Upper hull of a flooded pool robot; it carries lid, top panel and filter basket. Millimetres: x across, y forward, z above the floor.
- Chassis collar: 295 wide, y 55.6 to −357.6; sponge seal at z 141–147, squeezed from 3 to 2.1.
- 4.2 screws from below: towers (±133.5,−1.5), z 146; (±129.5,−291) and (±128,−311), z 172.5, through to a handle seated at z 176.
- Top panel, over a trim band: 3.5 screws at (±76,0), (±110,−92).
- Lid: 3 x 16 pins at (±97,−115,211), under the panel; arms sweep radius 41; hook, 14 wide, catches at y −331.3, z 194.5.
- Basket: 204 x 136, centre y −236; gasket seat z 198.
- Pump duct: 74 across, 88 gasket, y −98.5, z 200.
- Lead grommet: 16.5 hole, 2 wall, (−12,−38.5).
- Charging cap: 24 across, left side, y −99, z 155; behind it a tab of the chassis, radius 16.7, outer face x −147, shuts the notch.
- Tracks: inner edges x ±152; their tops fall from z 140 at y 0 to z 128 at y −99, under the charging cap's hood.
- Pump suction inside; chlorine, sun; 20,000 yearly.

One ASA moulding with a 3.5 wall stands up to sun and chlorine and closes the whole hull. Its deck also parts the pump's suction from the lid's open seams, so every opening in it is either sealed or small.

The basket hangs in a well with a hole 1 wider all round, which leaves a flat ledge for the gasket. The lid's arms swing in two pockets that are shut toward the hull, each with a 3 mm drain. Six vents of 3.2 let trapped air out at the deck's highest places.

The lid's pins drop into cradles that are open upward, and the panel shuts them in. That avoids cross holes in a large mould. The notch for the charging cap runs out at the lower rim for the same reason, and a blended hood surrounds it. The crease along each side is shaped for it too: from a level lower edge, 0.25 deep, its floor rises at 0.6 degrees off upright until it runs out in the leaning wall, about 1.2 higher. A plain groove of that depth would also have a level upper edge, which hooks the upper mould half by 0.25 when that lifts.

Inside the rim, a lead-in guides the shell over the sponge before it meets the sealing land. The front screws enter two bosses tied to the wall by ribs; the rear ones pass through flat seats under the handle.

The part in CadQuery (millimetres):

```python
"""Shell."""

import math
import cadquery as cq

DRAFT = 0.6  # least draft of the mouldings; the small radii at the roots of their ribs are left out
MEDIUM = 3.5
LARGE = 4.2
PILOT, CLEAR = 0.8, 1.12  # pilot and clearance holes, in screw diameters
COLLAR_Z = 141
TAIL_Y = -373
COLLAR = (147.5, 55.6, -357.6, 0.765, 0.68)  # half width, front, rear, fullness of the front and rear corners
SEAL_THICK, SEAL_WIDE, SEAL_REBATE = 3, 6, 2.1  # a sponge strip, and how far inside the collar's foot it is stuck on
FRONT_TOWERS = [(s * 133.5, -1.5) for s in (-1, 1)]
FRONT_TOWER_Z = 146
REAR_TOWERS = [(s * x, y) for s in (-1, 1) for x, y in ((129.5, -291), (128, -311))]
SKIN = [
    (128, 152, 61.5, -361.5, 0.80, 0.68),
    (140, 151, 59.5, -361, 0.77, 0.68),
    (157, 149, 55, -360, 0.71, 0.67),
    (176, 145, 44, -358.5, 0.63, 0.64),
    (193, 141, 32, -355.5, 0.53, 0.61),
    (203, 137, 22, -351, 0.49, 0.60),
    (210, 131.5, 11, -343, 0.47, 0.58),
    (215, 120, -3, -333, 0.47, 0.57),
    (218, 103, -15, -323, 0.47, 0.57),
    (219.5, 84, -25, -313, 0.47, 0.57),
]
RIM_Z = 138
LID_Z = 209.5
SHELL_WALL = 3.5
BAND_END_Y = -107
PANEL_Y = -135.5
DECK_LINE = [(80, 178), (-57, 183), (-64, 186.5), (-72, 195), (BAND_END_Y + 0.5, 196.5), (BAND_END_Y, 205.5), (PANEL_Y, LID_Z), (-420, LID_Z)]  # top of the shell, from the side
BAND_SUNK = 0.8
PANEL_SCREWS = [(-76, 0), (76, 0), (-110, -92), (110, -92)]
WELL_Z, WELL_RIM = 198, 9
SHELL_VENTS, SHELL_VENT_D = [(86.5, -150), (120, -150), (85, -325)], 3.2  # at the deck's highest places, under the lid
DUCT_SEAT_Z, DUCT_GASKET, GROMMET_Z, GROMMET = 200, (72.2, 88, 4), 179.6, (16.5, 21, 2)  # grommet: hole, flanges, wall
SIDE_CREASE_Y, BAND_BEVEL = -176, 2.5
SOCKET_Y = -99
SOCKET_Z = 155
KNOB_D = 24
HOOD_X = 153
HOOD = [(0, 3.5), (0.8, 5.8), (2.7, 8.4), (5.8, 12.5), (9, 18), (12, 25)]  # how far in from its face, how far out from the cap
PUMP_Y = -98.5
BASIN_HALF = 71
BASIN_LONG = 79
HOUSING_Y = -38.5
HINGE_X = 97
HINGE_Y = -115
HINGE_Z = 211
PIN_D = 3
NECK_R = (24, 41)
NECK_WIDE = 4.6
LID_OPENS = 110
NECK_HEEL, CRADLES = 14, (-4.9, 4.9)  # how far the neck's foot reaches forward of its leg's axis; the pin's bearings beside it
HINGE_PIN = 16
LATCH_PLAN = [(30, -323.5), (43.5, -342), (38, -350)]
LIP_Y = -331.3
HOOK_WIDE = 14
KEEPER_SCREW = (50, -321)
HANDLE_Y, HANDLE_Z = -280, 176
HANDLE_GAP = (123.2, -380.2, 0.47)
BUTTON_LEAD_X = -12
DUCT_D = 68
BASKET_HALF = 102
BASKET_FRONT = -168
BASKET_REAR = -304
BASKET_R = 22


def lean(height, draft=DRAFT):
    return abs(height) * math.tan(math.radians(draft))


def post(x, y, d, z0, z1, draft=DRAFT):
    """A round boss or hole, d across at z0, that narrows toward z1."""
    height, foot, way = abs(z1 - z0), cq.Vector(x, y, z0), cq.Vector(0, 0, z1 - z0)
    if draft:
        return cq.Workplane(obj=cq.Solid.makeCone(d / 2, d / 2 - lean(height, draft), height, foot, way))
    return cq.Workplane(obj=cq.Solid.makeCylinder(d / 2, height, foot, way))


def pad(x0, x1, y0, y1, z0, z1, r=0, draft=DRAFT):
    """A block, rib or pocket with that outline at z0, and corners of radius r, that narrows toward z1."""
    outline = cq.Sketch().rect(abs(x1 - x0), abs(y1 - y0))
    if r:
        outline = outline.vertices().fillet(r)
    plane = cq.Plane(((x0 + x1) / 2, (y0 + y1) / 2, z0), (1, 0, 0), (0, 0, z1 - z0))
    return cq.Workplane(plane).placeSketch(outline).extrude(abs(z1 - z0), taper=draft)


def shifted(points, by):
    """An open line of straight runs, moved to its left."""
    ways = [(cq.Vector(*b) - cq.Vector(*a)).normalized() for a, b in zip(points, points[1:])]
    normals = [cq.Vector(-way.y, way.x) for way in ways]
    moved = [cq.Vector(*p) + (a + b) * (by / (1 + a.dot(b))) for p, a, b in zip(points, normals[:1] + normals, normals + normals[-1:])]
    return [(p.x, p.y) for p in moved]


def under(line, less=0):
    """All that lies below a line (y, z) that runs from front to rear."""
    line = shifted(line, less)
    return cq.Workplane("YZ", origin=(-260, 0, 0)).polyline([*line, (line[-1][0], -60), (line[0][0], -60)]).close().extrude(520)


def height_on(line, y):
    return next(z0 + (z1 - z0) * (y - y0) / (y1 - y0) for (y0, z0), (y1, z1) in zip(line, line[1:]) if y1 <= y <= y0)


def together(*shapes):
    """Several features on one stack."""
    return cq.Workplane().newObject([solid for shape in shapes for solid in shape.vals()])


def both(*shapes):
    """Features of the right side, with those of the left."""
    return together(*shapes, *(shape.mirror("YZ") for shape in shapes))


def screw_hole(x, y, size, z0, z1):
    """The pilot hole of a thread-forming screw that enters at z0, with its lead-in."""
    return post(x, y, PILOT * size, z0, z1, 0.55).union(post(x, y, size + 0.2, z0, z0 + math.copysign(0.6, z1 - z0), 45))


def plan(z, half, front, rear, full_front, full_rear):
    """The body's outline at one height: straight sides between four flowing corners."""
    nose, tail = 0.8 * half, 0.9 * half
    right = [
        [(0, front), (full_front * half, front), (half, front), (half, front - (1 - full_front) * nose), (half, front - nose)],
        [(half, front - nose), (half, rear + tail)],
        [(half, rear + tail), (half, rear + (1 - full_rear) * tail), (half, rear), (full_rear * half, rear), (0, rear)],
    ]
    curves = right + [[(-x, y) for x, y in reversed(curve)] for curve in reversed(right)]
    return cq.Wire.assembleEdges([cq.Edge.makeBezier([cq.Vector(x, y, z) for x, y in curve]) for curve in curves])


def refined(values):
    """The values, and one between each two that lies on a smooth curve through them."""
    v = [3 * (values[0] - values[1]) + values[2], *values, 3 * (values[-1] - values[-2]) + values[-3]]
    return [x for a, b, c, d in zip(v, v[1:], v[2:], v[3:]) for x in (b, (9 * (b + c) - a - d) / 16)] + [values[-1]]


def loft(outlines, ruled=False):
    return cq.Workplane(obj=cq.Solid.makeLoft(outlines, ruled))


def flowing(rows, inset=0):
    """A smooth body through outlines at rising heights, or what lies inset under its surface."""
    rows, outlines = list(zip(*map(refined, zip(*rows)))), []
    for k, (z, half, front, rear, *full) in enumerate(rows):
        low, high = rows[max(k - 1, 0)], rows[min(k + 1, len(rows) - 1)]
        rise, runs = high[0] - low[0], [abs(high[i] - low[i]) for i in (1, 2, 3)]
        drop = inset * runs[0] / math.hypot(rise, runs[0])
        side, nose, tail = ((inset * math.hypot(rise, run) - drop * run) / rise for run in runs)
        outlines.append(plan(z - drop, half - side, front - nose, rear + tail, *full))
    return loft(outlines)


def walled(outline, steps):
    """A body with straight walls between copies of an outline (half width, front, rear, fullness) at steps (height, growth)."""
    half, front, rear, *full = outline
    return loft([plan(z, half + more, front + more, rear - more, *full) for z, more in steps], ruled=True)


def hand_gap(steps):
    half, rear, full = HANDLE_GAP
    return walled((half, 0, rear, 0.5, full), steps)


def arch(x, r):
    """The outline round the charging cap, open toward the shell's rim."""
    splay, low = math.radians(4), SKIN[0][0] - 3
    dy, dz = r * math.cos(splay), r * math.sin(splay)
    foot = dy + (SOCKET_Z + dz - low) * math.tan(splay)

    def point(y, z):
        return cq.Vector(-x + lean(z - low, 1) - lean(SOCKET_Z - low, 1), SOCKET_Y + y, z)

    corners = [point(dy, SOCKET_Z + dz), point(foot, low), point(-foot, low), point(-dy, SOCKET_Z + dz)]
    sides = [cq.Edge.makeLine(a, b) for a, b in zip(corners, corners[1:])]
    return cq.Wire.assembleEdges([*sides, cq.Edge.makeThreePointArc(corners[-1], point(0, SOCKET_Z + r), corners[0])])


def socket_notch():
    face = cq.Face.makeFromWires(arch(HOOD_X + 6, KNOB_D / 2 + 0.8))
    return cq.Workplane(obj=cq.Solid.extrudeLinear(face, cq.Vector(26, 0, 0)))


def basket_outline(more, z0, z1, draft=DRAFT):
    return pad(-BASKET_HALF - more, BASKET_HALF + more, BASKET_FRONT + more, BASKET_REAR - more, z0, z1, BASKET_R + more, draft)


def on_leg(along, down):
    """A place (y, z) on a swan neck's leg, which lies level when the lid is open."""
    turn = math.radians(LID_OPENS - 90)
    return HINGE_Y + along * math.cos(turn) + down * math.sin(turn), HINGE_Z + along * math.sin(turn) - down * math.cos(turn)


HEEL = on_leg(NECK_HEEL, math.sqrt(NECK_R[1] ** 2 - NECK_HEEL**2))
POCKET_R = NECK_R[1] + 1.2


def neck_pocket(inset):
    """The right swan neck swings in it; it is open to the basket's well and shut toward the hull."""
    wall, above = 0.7 * inset, LID_Z + 8
    half = NECK_WIDE / 2 + 0.6 + wall
    slot = pad(HINGE_X - half, HINGE_X + half, HEEL[0] + 1.5 + wall, BASKET_FRONT, above, HINGE_Z - POCKET_R - 5)
    disc = cq.Workplane("YZ", origin=(HINGE_X - 10, HINGE_Y, HINGE_Z)).circle(POCKET_R + wall).extrude(20)
    return slot.intersect(disc.union(pad(HINGE_X - 10, HINGE_X + 10, HINGE_Y, BASKET_FRONT - 5, above + 1, WELL_Z - inset, 0, 0)))


def shell_body(inset):
    body = flowing(SKIN, inset)
    if inset:
        hood = loft([arch(HOOD_X - inset, KNOB_D / 2 + 4.5 - 0.5 * inset), arch(HOOD_X - 15 - inset, KNOB_D / 2 + 21 - 0.5 * inset)], ruled=True)
    else:
        hood = loft([arch(HOOD_X - deep, KNOB_D / 2 + out) for deep, out in HOOD])  # the hood round the charging cap blends into the side
    body = body.union(hood).intersect(under(DECK_LINE, inset))
    floor, above = WELL_Z - inset, LID_Z + 8
    body = body.cut(basket_outline(WELL_RIM + 0.5 + inset, above, floor, 1))  # well for the basket's rim
    wide, rear = BASIN_HALF + 7 + inset, PUMP_Y - BASIN_LONG / 2 - 8 - inset
    body = body.cut(pad(-wide, wide, -70, rear, above, floor, 16 + inset, 1))  # well for the outlet's basin
    wide = KEEPER_SCREW[0] + 7 + inset
    body = body.cut(pad(-wide, wide, BASKET_REAR, LIP_Y - 2 - inset, above, floor, 3 + inset, 1))  # pocket for the latch
    wide = LATCH_PLAN[1][0] + 3 + inset
    body = body.cut(pad(-wide, wide, BASKET_REAR - 14, TAIL_Y, above, floor, 0, 1))  # room for a finger
    seats = pad(-180, 180, HANDLE_Y + 0.8 + inset, TAIL_Y - 20, above, HANDLE_Z - inset)
    body = body.cut(seats.cut(hand_gap([(HANDLE_Z - 6, -0.2 - inset), (above + 1, -0.8 - inset)])))  # seats of the handle's arms
    body = body.cut(both(neck_pocket(inset)))
    return body.union(post(0, PUMP_Y, DUCT_GASKET[1] + 0.6 - 2 * inset, 175, DUCT_SEAT_Z - inset))  # seat of the duct's gasket


def band_bevel(low, high):
    """Bevels the right side's edge between two corners (y, z) of the deck's line, down to the band's face."""
    a, b = (cq.Vector(height_on([(row[0], row[1]) for row in reversed(SKIN)], z), y, z) for y, z in (low, high))
    along = (b - a).normalized()
    edge = cq.Plane(a - along * 0.5, cq.Vector(1, 0, 0) - along * along.x, along)
    wedge = [(-BAND_SUNK, 0), (BAND_SUNK, -2 * BAND_BEVEL), (BAND_SUNK, 1), (-BAND_SUNK, 1)]
    return cq.Workplane(edge).polyline(wedge).close().extrude((b - a).Length + 2)


def panel_seat(y):
    """Where the head of a panel screw bears, under the shell's deck."""
    return round(height_on(DECK_LINE, y) - SHELL_WALL - 0.9, 1)


shell = shell_body(0).cut(shell_body(SHELL_WALL))
shell = shell.cut(pad(-200, 200, -420, 100, RIM_Z - 40, RIM_Z, 0, 0))
shell = shell.cut(both(band_bevel(*DECK_LINE[2:4]), band_bevel(*DECK_LINE[4:6])))
# a crease runs on from the handle's edge, 0.25 deep at its foot; its floor runs out upward in the leaning wall, so that the mould lifts off
_, *outline = next(row for row in SKIN if row[0] >= HANDLE_Z)
crease = pad(-160, 160, SIDE_CREASE_Y, HANDLE_Y - 2, HANDLE_Z + 3, HANDLE_Z - 0.6)
shell = shell.cut(crease.cut(walled(outline, [(HANDLE_Z - 2, -0.1), (HANDLE_Z + 4, -0.1 - lean(6))])))
land, top = 0.7 * SEAL_THICK - SEAL_REBATE, COLLAR_Z + SEAL_WIDE + 0.3
shell = shell.cut(walled(COLLAR, [(RIM_Z - 0.3, land + 1.6), (RIM_Z + 2, land + 0.05), (top, land - 0.03), (top + 3, land - 4)]))  # the seal's land and its lead-in
# bosses for the chassis's front towers, and cradles for the lid's pins
x, y = FRONT_TOWERS[1]
boss = post(x, y, 9.4, 180, FRONT_TOWER_Z).union(pad(x, x + 18, y - 1.3, y + 1.3, 180, FRONT_TOWER_Z + 2))
shell = shell.union(both(boss.intersect(shell_body(SHELL_WALL / 2))))
deck = height_on(DECK_LINE, HINGE_Y)
shell = shell.union(both(*(pad(HINGE_X + x - 1.8, HINGE_X + x + 1.8, HINGE_Y - 4.6, HINGE_Y + 4.6, deck - 1.5, HINGE_Z + PIN_D / 2 + 0.15) for x in CRADLES)))
cradle, end = PIN_D / 2 + 0.1, HINGE_PIN / 2 + 0.25
shell = shell.union(both(*[pad(HINGE_X + k * end, HINGE_X + k * (end + 2), HINGE_Y - 3, HINGE_Y + 3, deck - 1.5, HINGE_Z + 1) for k in (-1, 1)]))
shell = shell.cut(both(pad(HINGE_X - end + 0.5, HINGE_X + end - 0.5, HINGE_Y - cradle - 0.05, HINGE_Y + cradle + 0.05, HINGE_Z + 3, HINGE_Z - cradle)))
# the deck parts the pump's suction from the lid's seams: gaskets shut its openings for basket and duct, a grommet that for the button's plug
shell = shell.cut(basket_outline(1, WELL_Z + 1, WELL_Z - 6, 0))
hole, flange, wall = GROMMET
lead_way = [post(BUTTON_LEAD_X, HOUSING_Y, d, z0, z1, 0) for d, z0, z1 in ((hole, 170, 190), (flange + 2, 170, GROMMET_Z), (flange + 2, GROMMET_Z + wall, 190))]
shell = shell.cut(together(post(0, PUMP_Y, DUCT_D + 8.6, 175, DUCT_SEAT_Z + 1), *lead_way))
# what stays open: the hook's hole, air vents, and a drain in each swan neck's pocket
shell = shell.cut(pad(-HOOK_WIDE / 2 - 0.5, HOOK_WIDE / 2 + 0.5, LIP_Y, LIP_Y - 7, WELL_Z - 5, WELL_Z + 1, 0, 0))
shell = shell.cut(both(*[post(x, y, SHELL_VENT_D, LID_Z - 5, LID_Z + 1, 0) for x, y in SHELL_VENTS]))
shell = shell.cut(both(post(HINGE_X, HINGE_Y, 3, HINGE_Z - POCKET_R - 4, HINGE_Z - POCKET_R + 1, 0)))
shell = shell.cut(socket_notch())
# flat seats under the panel's screws, and the screws' holes
shell = shell.union(together(*[post(x, y, 10, height_on(DECK_LINE, y) - 1.5, panel_seat(y)) for x, y in PANEL_SCREWS]))
shell = shell.cut(together(*[post(x, y, CLEAR * MEDIUM, panel_seat(y) - 1, LID_Z + 1, 0) for x, y in PANEL_SCREWS]))
shell = shell.cut(together(*[post(x, y, CLEAR * LARGE, HANDLE_Z - 5, HANDLE_Z + 1, 0) for x, y in REAR_TOWERS]))
shell = shell.cut(together(*[screw_hole(x, y, LARGE, FRONT_TOWER_Z, FRONT_TOWER_Z + 29) for x, y in FRONT_TOWERS]))

result = shell
```
